Design the outline of the circuit card that plugs one end of an eight-pair cable into a switch. The connector takes a 1.0 mm card edge with 16 contacts a face at 0.8 mm pitch.

Take the card's rear edge as datum; the front edge belongs 36 mm ahead. The card stands upright between two housing roofs 14.1 mm apart, and slots 1.15 mm wide and 1.25 mm deep in the roofs hold it. Upper slots run from 11.2 to 16.2 mm and from 23.2 to 27 mm; lower ones from 13.2 to 18.2 mm and from 23.2 to 27 mm. It must not go in upside down.

A wire comb straddles the rear edge. Its central web, 1.1 mm wide, reaches 1 mm into the card and locates the comb. The pairs run at 10 Gb/s. Quantity: 400,000 a year.

FR4 in a low-loss grade, 1 mm thick, suits 10 Gb/s over so short a run. The outline is routed in panels. The body is 14 mm wide, with 0.1 mm of play between the roofs.

Four tabs, 1 mm high, stand in the slots. Only the front pair places the card lengthwise, with 0.15 mm of play; the rear pair has 0.45 mm, so the two do not fight. Because the lower rear slot lies 2 mm further on, a card turned over will not drop in. A router cannot cut a sharp inside corner, so each tab has round reliefs of 0.5 mm radius at its root. The tips are chamfered by 0.3 mm to find the slots.

For the connector the front corners are cut by 0.7 mm and both faces bevelled at 30 degrees over 0.5 mm. The rear notch is 1.2 mm wide, 0.1 mm more than the comb's web.

The model, in CadQuery:

```python
"""Paddle card."""

from math import radians, tan
import cadquery as cq

REAR_SLOT, FRONT_SLOT = (54.2, 59.2), (66.2, 70)
OUTER_SHIFT = 2
PLAY, CLOSE = 0.3, 0.1  # the play of free fits and of locating fits, before the housing and the comb are plated
CARD_X, CARD_L, CARD_W, CARD_T, CARD_CORNER = 43, 36, 14, 1, 0.7
TAB_H, TAB_PLAY, TAB_CORNER, RELIEF_R, BEVEL_L, BEVEL_ANGLE = 1, 0.15, 0.3, 0.5, 0.5, 30
PILOT_WEB_L = 1
PILOT_WEB_W = 1.1


def slots(shift=0):
    """Where a card's two tabs stand in a housing roof, measured from a point CARD_X behind the card's rear edge."""
    return tuple(x + shift for x in REAR_SLOT), FRONT_SLOT


def card_blank(shift):
    """From the rear edge along x, y up. The front tabs place the card lengthwise, and the rear notch places the organiser."""
    web_w = PILOT_WEB_W + CLOSE
    blank = (
        cq.Workplane("XY")
        .box(CARD_L, CARD_W, CARD_T, centered=(False, True, False))
        .edges("|Z and >X")
        .chamfer(CARD_CORNER)
    )
    blank = blank.cut(cq.Workplane("XY").slot2D(2 * PILOT_WEB_L + web_w, web_w).extrude(CARD_T))
    for side, edge_slots in ((1, slots()), (-1, slots(shift))):
        for (x0, x1), play in zip(edge_slots, (TAB_PLAY + PLAY, TAB_PLAY)):
            tab = x1 - x0 - play
            root = cq.Workplane("XY", origin=((x0 + x1) / 2 - CARD_X, side * CARD_W / 2, 0))
            reliefs = root.rarray(tab + 2 * RELIEF_R, 1, 2, 1).circle(RELIEF_R).extrude(CARD_T)
            tongue = (
                root.polyline(
                    [
                        (-tab / 2, 0),
                        (tab / 2, 0),
                        (tab / 2, side * (TAB_H - TAB_CORNER)),
                        (tab / 2 - TAB_CORNER, side * TAB_H),
                        (-tab / 2 + TAB_CORNER, side * TAB_H),
                        (-tab / 2, side * (TAB_H - TAB_CORNER)),
                    ]
                )
                .close()
                .extrude(CARD_T)
            )
            blank = blank.cut(reliefs).union(tongue)
    return blank


shift = OUTER_SHIFT

# The card's side view, with the nose bevelled above and below
bevel_h = BEVEL_L * tan(radians(BEVEL_ANGLE))
side_view = (
    cq.Workplane("XZ")
    .polyline(
        [
            (0, 0),
            (CARD_L - BEVEL_L, 0),
            (CARD_L, bevel_h),
            (CARD_L, CARD_T - bevel_h),
            (CARD_L - BEVEL_L, CARD_T),
            (0, CARD_T),
        ]
    )
    .close()
    .extrude(CARD_W, both=True)
)

result = card_blank(shift).intersect(side_view)
```
